When a keg connector comes off its post, this small valve body must shut the post's mouth. Depths are from the post's top face.

- Post: 6.4 mm mouth, straight for 1.5 mm, then widening at 45° to 8 mm at 2.3 mm deep, with a 9 mm chamber behind.
- The connector's pin pushes the body in by 3 mm, starting flush with the top face.
- O-ring, 3.5 mm inside, 1.8 mm cord, carried by this body.
- Spring: 8 mm outside, 0.7 mm wire. It presses with 8 N and must start 4.75 mm deep. Its far end stands on a flange at 17 mm.
- Beer or gas at 2.4 bar flows past when open.
- 20,000 a year.

Everything hangs on the O-ring meeting the 45° seat. A groove with a 3.6 mm root holds it from 0.75 to 2.75 mm deep. The 6 mm nose in front passes the 6.4 mm mouth and covers two thirds of the cord, so the flow cannot strip the ring off.

Behind the groove, a disc 8 mm across and 2 mm thick backs the seal and brings the spring to 4.75 mm. In the 9 mm chamber it leaves 13 mm² for the flow.

A 6 mm shank centres the spring, which is 6.6 mm inside. It ends at 9 mm, so 5 mm remains to the flange when the valve is open.

The body is 304 stainless, cold headed because 20,000 a year of so small a stepped pin would waste much bar. Only the groove is turned. Tumbling and passivating finish it.

The part in OpenSCAD (millimetres):

```openscad
// Poppet.

$fn = 96;

NOSE_D = 6;
NOSE_L = 0.75;
NOSE_GROOVE_D = 3.6;
NOSE_GROOVE_W = 2;
DISC_D = 8;
DISC_T = 2;
GUIDE_D = 6;
POPPET_L = 9;
DISC_Z = NOSE_L + NOSE_GROOVE_W + DISC_T;  // from a valve's nose to its spring
CHAMFER = 0.5;

// Nose at z = 0, seal groove, spring disc, then the shank
rotate_extrude()
    polygon([
        [0, 0],
        [NOSE_D / 2, 0],
        [NOSE_D / 2, NOSE_L],
        [NOSE_GROOVE_D / 2, NOSE_L],
        [NOSE_GROOVE_D / 2, NOSE_L + NOSE_GROOVE_W],
        [DISC_D / 2, NOSE_L + NOSE_GROOVE_W],
        [DISC_D / 2, DISC_Z],
        [GUIDE_D / 2, DISC_Z],
        [GUIDE_D / 2, POPPET_L - CHAMFER],
        [GUIDE_D / 2 - CHAMFER, POPPET_L],
        [0, POPPET_L]
    ]);
```
